A cabinet floor of 1.2 mm stainless, 706 mm wide and 544 mm from front apron to back wall, dishes under a 150 N load, and two of these pieces, centred 120 mm either side of the middle, must stop that without marking its upper face. Measured from the floor's underside, the bench is 31.8 mm below. In front of one copy a 23 x 5 x 5 mm sensor sits against the apron and must be changed from below; its 4 mm lead runs back under the floor and needs cover. The underside is seldom wiped, and 1,200 pieces are needed a year.

I choose a hat section folded from 1.2 mm 304 with four bends, open side up. It is 18 mm deep, which leaves 13.8 mm above the bench. Its bottom and brims, 39 and 31 mm² and 16.8 mm apart, give about 4,900 mm⁴. The whole width of bare floor has 706 x 1.2³ / 12 = 102 mm⁴. One stiffener alone under 150 N sags 150 x 544³ / (48 x 193,000 x 4,900) = 0.53 mm.

Spot welds would mark the floor, so the piece is bonded by two brims, each 13 mm wide. The sensor's lead runs inside, in a space 30 mm wide. At 504 mm long it stops 20 mm short at both ends, which leaves the sensor within reach.

The model, in FreeCAD:

```python
"""Floor stiffener. Hat section bonded under the floor; the right one encloses the door sensor's lead, and leaves the sensor open from below"""

import math

import FreeCAD as App
import Part
from FreeCAD import Vector

DEPTH = 544
SS = 1.2
HAT_W = 30
HAT_H = 18
HAT_BRIM = 13
HAT_L = DEPTH - 40


def rounded(corners):
    """Face in the outline of the corners, each a point and its radius."""
    edges = []
    first = last = None
    for k, (p, radius) in enumerate(corners):
        start = end = p
        arc = None
        if radius > 0:
            a = (corners[k - 1][0] - p).normalize()
            b = (corners[(k + 1) % len(corners)][0] - p).normalize()
            half = a.getAngle(b) / 2
            start = p + a * (radius / math.tan(half))
            end = p + b * (radius / math.tan(half))
            middle = p + (a + b).normalize() * (radius / math.sin(half) - radius)
            arc = Part.Arc(start, middle, end).toShape()
        if last is None:
            first = start
        else:
            edges.append(Part.LineSegment(last, start).toShape())
        if arc:
            edges.append(arc)
        last = end
    edges.append(Part.LineSegment(last, first).toShape())
    return Part.Face(Part.Wire(edges))


def bent(points, t):
    """Section of bent sheet: one face follows the points, and the metal lies to their right."""
    normal = Vector(0, -1, 0)
    near = [Vector(x, 0, z) for x, z in points]
    sides = [(b - a).cross(normal).normalize() for a, b in zip(near, near[1:])]
    far = [p + (a + b) * (t / (1 + a.dot(b))) for p, a, b in zip(near, sides[:1] + sides, sides + sides[-1:])]
    near_radii = [0] * len(near)
    far_radii = [0] * len(far)
    radius = 2 * t
    for k in range(1, len(points) - 1):
        if sides[k - 1].cross(sides[k]).dot(normal) < 0:
            near_radii[k], far_radii[k] = radius, radius - t
        else:
            near_radii[k], far_radii[k] = radius - t, radius
    return rounded(list(zip(far, far_radii)) + list(zip(near, near_radii))[::-1])


def both(points):
    """The points, then their mirror images in reverse."""
    return points + [(-x, y) for x, y in reversed(points)]


section = bent(both([(-HAT_W / 2 - HAT_BRIM, 0), (-HAT_W / 2, 0), (-HAT_W / 2, SS - HAT_H)]), SS)
stiffener = section.translated(Vector(0, -HAT_L / 2, 0)).extrude(Vector(0, HAT_L, 0))

result = stiffener
Part.show(result)
```
